Where the tall tee box of a busbar fitting meets a lower leg, a seam 1.5 mm wide stays open between two side walls. Design the piece that covers it and bonds the box wall to the top cover.

From the crossing, with x out along the leg, y from its middle plane and z up from the base: both walls' outer faces lie at y = 20, and the seam runs from x = 131 to 132.5. The box wall is 190 high, with flanges 4 thick out to y = 42 that stop at x = 131. The leg's flanges start at x = 140. M6 ties come through the box wall at x = 118, z = 115 and 167.

The top cover is lowered last. Its upright face stands at x = 140 above z = 110, with M6 bolts at y = 34, z = 129 and 153; it must not scrape on your piece. The piece itself goes in sideways over a lip 7 high on the base. Number needed: 800 a year.

An angle does both jobs: one leg lies on the box wall, with its fold over the seam, and the other faces the top cover. It is laser-cut from 3 mm 5052-H32, which folds cleanly at 4 mm inside radius, and folded once.

The leg on the box wall runs from x = 108.5, so the existing ties clamp it through two 6.6 mm holes and it needs no fasteners of its own there. The outer leg ends at x = 138.5. That leaves 1.5 mm for the cover to drop past, to be shimmed afterwards at the two bolts.

The blank is 188 high, 1 mm short of base and lid. Between the box wall's flanges, the leg is cut back 11 mm from each of those two faces: 4 for the flange and 7 for the lift over the base's lip. The fold and the outer leg keep the full height; there they cover all but 0.5 mm of the seam's width, a slit that has to be sealed. So has the rest of the seam: the flat of the leg ends at x = 131.5, and the fold already stands 0.07 mm off the lower leg's wall where that begins. The whole seam is to be filled with sealant before the piece goes on.

CAD program (build123d, mm):

```python
"""Main left cleat. x and y are the brief's; z = 0 lies at half the box wall's height, 95 above the base."""

import math
from build123d import *

X, Y, Z = Vector(1, 0, 0), Vector(0, 1, 0), Vector(0, 0, 1)
BOX = 140  # crossing to the inside of each riser
POLES = ("PE", "L1", "L2", "L3", "N")
LIVE = POLES[1:]
BAR_T, PE_T = 4, 2
MAIN_BAR_H, TAP_BAR_H = 100, 60
EPOXY, TAPE_T, TAPE_LAYERS = 0.25, 0.125, 2  # a seamless coat on each welded conductor, and layers of half-lapped tape over it
FILM = EPOXY + TAPE_LAYERS * 2 * TAPE_T
STACK_PITCH = BAR_T + 2 * FILM
STACK = PE_T + len(LIVE) * STACK_PITCH
EDGE = 5  # from the live copper to the covers
LINK_GAP = 20  # links above the main bars
OUTER_TIE = 118
TOP_TIE = 52
MAIN_OUTER_TIES = [(OUTER_TIE, z) for z in (0, TOP_TIE)]
WALL = 3
LIP_OUT = 22
LIP_IN = 7
COVER_H = WALL + LIP_OUT
BAR_Z = COVER_H + EDGE
LINK_Z = BAR_Z + MAIN_BAR_H + LINK_GAP
TIE_Z = LINK_Z - LINK_GAP / 2
TAP_SIDE_H = TAP_BAR_H + 2 * EDGE
MAIN_SIDE_H = MAIN_BAR_H + 2 * EDGE
BOX_SIDE_H = MAIN_SIDE_H + LINK_GAP + TAP_BAR_H
TAP_MID, MAIN_MID, BOX_MID = (COVER_H + h / 2 for h in (TAP_SIDE_H, MAIN_SIDE_H, BOX_SIDE_H))
TAP_TOP, MAIN_TOP, BOX_TOP = (COVER_H + h for h in (TAP_SIDE_H, MAIN_SIDE_H, BOX_SIDE_H))
FLANGE, FLANGE_T = 30, 4
WEB_T = 8
OVER_WEBS = STACK + 2 * WEB_T
SIDE = STACK / 2 + FLANGE
RISER_GAP = 1.5  # the top cover drops over the cleats with this much room at each riser, and is then shimmed
BOX_END = BOX - RISER_GAP
CLEAT_T, FOLD_R = 3, 4
CLEAT_L, CLEAT_GAP = 30, 1  # along the web, and off the covers
CLEAT_NOTCH = FLANGE_T + LIP_IN  # its leg clears the flanges while it is lifted over the base's lip
FOLD = FOLD_R + CLEAT_T
CLEAT_LINE = (OVER_WEBS + CLEAT_T) / 2
CLEAT_PATH = [(BOX_END - CLEAT_L, CLEAT_LINE), (BOX_END - CLEAT_T / 2, CLEAT_LINE), (BOX_END - CLEAT_T / 2, SIDE)]
RISER_BOLT_H, RISER_BOLT_PITCH, RISER_BOLT_LINE = 31, 24, 34
SHIMS = [(RISER_BOLT_H, s * RISER_BOLT_LINE) for s in (-1, 1)]
RISER_BOLTS = [(x + s * RISER_BOLT_PITCH / 2, y) for x, y in SHIMS for s in (-1, 1)]
M6_CLEAR = 6.6


def ribbon(path, radii, t):
    """A band t thick along path, bent at each corner to its middle radius."""
    path = [Vector(p) for p in path]
    ways = [(b - a).normalized() for a, b in zip(path, path[1:])]
    sides, rounds = [], []
    for half in (t / 2, -t / 2):
        corners = []
        for point, a, b, radius in zip(path[1:], ways, ways[1:], radii):
            turn = a.cross(b).Z
            if abs(turn) > 1e-6:
                corners.append(point + Z.cross(a + b) * (half / (1 + a.dot(b))))
                rounds.append((corners[-1], radius - half * math.copysign(1, turn)))
        sides.append([path[0] + Z.cross(ways[0]) * half, *corners, path[-1] + Z.cross(ways[-1]) * half])
    with BuildSketch() as band:
        Polygon(*sides[1], *sides[0][::-1], align=None)
        for corner, radius in rounds:
            fillet(band.vertices().sort_by_distance(corner)[0], radius)
    return band.sketch


def riser_holes(top):
    """Where the bolts of a riser that stands on a cover at that height enter the left cleat."""
    return [Vector(BOX_END, y, top + x - BOX_MID) for x, y in RISER_BOLTS if y > 0]


top = MAIN_TOP
ties = MAIN_OUTER_TIES
right = False

with BuildPart() as part:
    extrude(ribbon(CLEAT_PATH, [FOLD_R + CLEAT_T / 2], CLEAT_T), BOX_SIDE_H / 2 - CLEAT_GAP, both=True)
    with BuildSketch(Plane.XZ):
        with GridLocations(0, BOX_SIDE_H, 1, 2):
            Rectangle(2 * (BOX_END - FOLD), 2 * CLEAT_NOTCH)
        with Locations(*[(x, TIE_Z + z - BOX_MID) for x, z in ties]):
            Circle(M6_CLEAR / 2)
    extrude(amount=-SIDE, mode=Mode.SUBTRACT)
    with Locations(*[Plane(at, Y, X) for at in riser_holes(top)]):
        Hole(M6_CLEAR / 2, CLEAT_T)
    if right:
        mirror(about=Plane.XZ, mode=Mode.REPLACE)

result = part.part
```
